Inside a robot's forearm a small servo motor drives the wrist through a toothed belt of fixed length, and this part carries the motor and lets the fitter tension the belt by 4 mm of travel; 200 are needed a year, and it works under a closed cover. From the motor's axis at mid-travel, the forearm offers four M5 threads, 36 apart along the belt and 76 across it, on a flat recess of 80 by 92 round an opening 80 along the belt and 64 across. The motor comes from inside the opening with a pilot of 50 diameter, 3 high, and four clearance holes for M5 on a 70 circle at 45°, and the belt pulls with up to 60 N besides its tension.

The motor's screws come from behind, so this plate has to hold their threads. In 5 mm S235 an M5 gets a full diameter of thread; aluminium of that thickness would strip sooner. The blank and its slots are laser-cut, and only the four motor threads are drilled and tapped, in a jig.

The plate is 66 by 90. Across the belt it bridges the 64 opening and rests 13 on each side. Along the belt it leaves 7 at each end of the 80 recess, more than the travel needs. Four slots, 5.5 wide and 4 between centres, give the belt its 4 mm. The hole for the pilot is 50.3: it locates the motor closely enough, since the slots set the final position anyway. Zinc plating keeps rust off.

The part in FreeCAD (millimetres):

```python
"""J5 motor plate."""

import math
import FreeCAD as App
import Part
from FreeCAD import Vector

Z = Vector(0, 0, 1)


def ring(centre, diameter, count, start=0):
    """Points spaced evenly on a circle."""
    return [centre + polar(diameter / 2, start + k * 360 / count) for k in range(count)]


def polar(radius, angle):
    return Vector(radius * math.cos(math.radians(angle)), radius * math.sin(math.radians(angle)), 0)


CLEARANCE = {3: 3.4, 4: 4.5, 5: 5.5, 6: 6.6, 8: 9, 10: 11, 12: 13.5, 16: 18}
SERVO_200 = {"circle": 70, "bolt": 5, "pilot": 50}
J5_PLATE, J5_PLATE_T, J5_PLATE_SCREWS, J5_SLOT = (66, 90), 5, (36, 76), 4


def slot(centre, length, width, height):
    """A slot along X, its length taken between the end centres."""
    x, r = length / 2, width / 2
    a, b = centre + Vector(-x, -r, 0), centre + Vector(x, -r, 0)
    c, d = centre + Vector(x, r, 0), centre + Vector(-x, r, 0)
    outline = Part.Wire([
        Part.LineSegment(a, b).toShape(),
        Part.Arc(b, centre + Vector(x + r, 0, 0), c).toShape(),
        Part.LineSegment(c, d).toShape(),
        Part.Arc(d, centre + Vector(-x - r, 0, 0), a).toShape(),
    ])
    return Part.Face(outline).extrude(Z * height)


J5_PLATE_HOLES = ring(Vector(0, 0, -1), SERVO_200["circle"], 4, 45)

width, length = J5_PLATE
plate = Part.makeBox(width, length, J5_PLATE_T, Vector(-width / 2, -length / 2, 0))
corners = [e for e in plate.Edges if e.BoundBox.ZLength > J5_PLATE_T / 2]
plate = plate.makeFillet(8, corners)

through = J5_PLATE_T + 2
tools = [Part.makeCylinder(SERVO_200["pilot"] / 2 + 0.15, through, Vector(0, 0, -1))]
for sx in (-1, 1):
    for sy in (-1, 1):
        centre = Vector(sx * J5_PLATE_SCREWS[0] / 2, sy * J5_PLATE_SCREWS[1] / 2, -1)
        tools.append(slot(centre, J5_SLOT, CLEARANCE[5], through))
tools += [Part.makeCylinder(SERVO_200["bolt"] / 2, through, p) for p in J5_PLATE_HOLES]

result = plate.cut(tools)
Part.show(result)
```
